Two of these toothed discs, back to back on one hub, drive a robot's track. Datum: the disc's outward face and its axis, mm.

The track is a plastic belt of 27.2 pitch, six rows to a turn, with its hinges 27.2 from the axis. Each row has a cross bar 2.2 wide, whose inner edge passes 21.3 from the axis. Ribs 2 thick stand 8.5 apart and slant 4.25 sideways over 18.6 of the row's length. The teeth must enter the pockets centred 7.5 from the face, and the two discs' pockets are 17 apart.

The hub is 15.94 in diameter with a flat 6.9 from its axis. An 18 flange, or an 18 washer on the other disc, reaches 6 in from the face. Motor fixings, 33 across, stand 1.9 past the face. A hexagon key must reach the hub's set screw, 2.6 from the face on the flat's side.

Peak torque is 1.8 N·m, or 76 N of pull. Dry running; 80 a year.

Dry running against a plastic belt suits acetal, and 80 a year suits milling from slices of bar. Both discs are alike, so there is one part to make and stock.

Each pitch has two teeth, one on either side of the cross bar. They are offset 2.4 mm along the axis, which follows the slant of the ribs. Between them a saddle 42.5 mm in diameter carries the bar, so the row sits at its proper radius. If one tooth, 4 × 4 mm at its root, takes all 76 N midway between the bar's inner edge and its own tip, it bends at 76 × 5.4 / 10.7 = 38 MPa, a little over half of what acetal bears. Root corners have a 1.6 mm radius.

The disc is 16 mm wide, which puts the pockets 17 mm apart when two stand back to back. A recess of 35 × 3 mm clears the motor's fixings, a well of 20 mm takes the flange or washer, and a slot 6 mm wide lets the key in. The bore's flat carries the torque.

CAD program (CadQuery, mm):

```python
"""Sprocket disc."""

import math
import cadquery as cq

SPROCKET_PITCHES = 6
SPROCKET_DRUM = 38
SPROCKET_TIP = 55
SPROCKET_SADDLE = 42.5  # carries a row's cross bar with both its hinges on the pitch circle
SPROCKET_W = 16
SPROCKET_RECESS = 35  # clears the motor's clamp ring and screws
SPROCKET_WELL = (20, 6)  # takes the hub's flange or the end washer
KEY_WAY = (6, 4)  # a hexagon key reaches the set screw through it
RECESS_H = 3
TOOTH_FROM = 3.1
TOOTH_T = 4
TOOTH_W = 4
TOOTH_STAGGER = 1.2
CORNER_R = 1.6
TOOTH_TIP_R = 1.2
TOOTH_Z = 7.5  # from the recessed face to the middle of the teeth
TOOTH_HANDS = ([1], [1, -1], [-1])
TOOTH_LEVELS = sorted(TOOTH_Z + stagger + side for stagger in (-TOOTH_STAGGER, TOOTH_STAGGER) for side in (-TOOTH_W / 2, TOOTH_W / 2))
EDGE = 0.4
HUB_BORE = 16
HUB_FLAT = 7


def cylinder(diameter, height):
    return cq.Workplane("XY").circle(diameter / 2).extrude(height)


def add_arms(row, pitches, length, width, offset, height):
    """Adds a bar along +x, moved sideways by the offset, and its copies around the axis."""
    arm = cq.Workplane("XY").box(length, width, height, centered=(False, True, False)).translate((0, offset, 0))
    for i in range(pitches):
        row = row.union(arm.rotate((0, 0, 0), (0, 0, 1), i * 360 / pitches))
    return row


def tooth_row(pitches, drum, saddle, tip, hands, height):
    """The drum with its teeth. A link's cross bar lies on +x, and a hand of 1 or -1 is the tooth to that side of it."""
    row = cylinder(drum, height)
    if len(hands) == 2:  # where the rows overlap, a saddle between the two teeth carries the cross bar
        row = add_arms(row, pitches, saddle, 2 * TOOTH_FROM + TOOTH_T, 0, height)
        row = row.intersect(cylinder(saddle, height))
    for hand in hands:
        row = add_arms(row, pitches, tip, TOOTH_T, hand * (TOOTH_FROM + TOOTH_T / 2), height)
    row = row.intersect(cylinder(tip, height))

    def on_circle(edge, diameter, tolerance):
        center = edge.Center()
        return abs(math.hypot(center.x, center.y) - diameter / 2) < tolerance

    row = row.edges("|Z").filter(lambda e: on_circle(e, tip, 0.01)).fillet(TOOTH_TIP_R)
    return (
        row.edges("|Z")
        .filter(lambda e: (on_circle(e, drum, 0.001) or on_circle(e, saddle, 0.001)) and abs(e.Center().y) > 0.01)
        .fillet(CORNER_R)
    )


def d_section(diameter, flat, height):
    beyond = cq.Workplane("XY").box(diameter, diameter, height, centered=(False, True, False)).translate((flat, 0, 0))
    return cylinder(diameter, height).cut(beyond).edges("|Z").fillet(CORNER_R)


def toothed_disc(pitches, drum, saddle, tip, width, recesses, bore, flat):
    """The recessed face lies on z = 0. The teeth stand in two staggered rows, which overlap in the middle."""
    disc = cylinder(drum, width).edges("%CIRCLE").chamfer(EDGE)
    for hands, bottom, top in zip(TOOTH_HANDS, TOOTH_LEVELS, TOOTH_LEVELS[1:]):
        teeth = tooth_row(pitches, drum, saddle, tip, hands, top - bottom)
        disc = disc.union(teeth.translate((0, 0, bottom)))
    for diameter, depth in recesses:
        disc = disc.cut(cylinder(diameter, depth))
    return disc.cut(d_section(bore, flat, width))


body = toothed_disc(SPROCKET_PITCHES, SPROCKET_DRUM, SPROCKET_SADDLE, SPROCKET_TIP, SPROCKET_W, [(SPROCKET_RECESS, RECESS_H), SPROCKET_WELL], HUB_BORE, HUB_FLAT)
result = body.cut(cq.Workplane("XY").box(SPROCKET_TIP / 2, *KEY_WAY, centered=(False, True, False)))
```
